- Hinge pin between a jack's pump plunger and the rocking socket that drives it.
- The socket has two cheeks, each 2.5 mm thick, 19 mm over their outer faces, with 8.2 mm holes.
- The plunger's head, 13 mm across with an 8.2 mm hole, sits between them.
- Force: up to 5.15 kN on each downstroke, while the socket rocks about 36°.
- It is fitted from one side with hand tools and must come out again for a seal change.
- Oily, sometimes damp.
- 100,000 a year.

The pin bends more than it shears. Each cheek takes 2,575 N about 5 mm outside the centre of the load on that half of the plunger head. That makes 12.9 Nm, or some 256 MPa in an 8 mm pin. Shear is only 51 MPa. I choose 23MnB4, cold headed and hardened to 36 HRC, which also resists wear from the rocking, and plate it with zinc.

The 8 mm shank has 0.2 mm of play in the holes. A head 14.5 mm across and 2.5 mm thick stops it on one side. On the other a groove, 7 mm in root diameter and 1 mm wide, takes a standard E-clip that pushes on and pulls off by hand tool. From head to groove is 19.8 mm, so the cheeks keep 0.8 mm of end play and are never pinched. The shank runs 2 mm past the groove to back the clip, and ends in a chamfer that finds the holes.

The model, in OpenSCAD:

```openscad
// Plunger pin.

$fn = 96;

PLAY = 0.2;      // the pin in its holes
END_PLAY = 0.4;  // each side of the socket, between head and clip
CLIP = [[5, 0.7], [7, 0.9], [10, 1.2]];  // DIN 6799 by groove: thickness
PUMP_PIN = 8.2;
SOCKET_T = 2.5;
SOCKET_GAP = 7;
SOCKET_W = 2 * (SOCKET_GAP + SOCKET_T);

function groove(d, root, z, width) =
    [[d / 2, z], [root / 2, z], [root / 2, z + width], [d / 2, z + width]];

// A chamfered end of a profile; c is negative at its lower end.
function tip(d, z, c) =
    c > 0 ? [[d / 2, z - c], [d / 2 - c, z]]
          : [[d / 2 + c, z], [d / 2, z - c]];

hole = PUMP_PIN;
head = 14.5;
grip = SOCKET_W + 2 * END_PLAY;
clip = 7;

d = hole - PLAY;
width = lookup(clip, CLIP) + 0.1;
bottom = -grip - width - 2;

rotate_extrude()
    polygon([
        [0, bottom],
        each tip(d, bottom, -0.5),
        each groove(d, clip, -grip - width, width),
        [d / 2, 0],
        [head / 2, 0],
        each tip(head, 2.5, 0.5),
        [0, 2.5]
    ]);
```
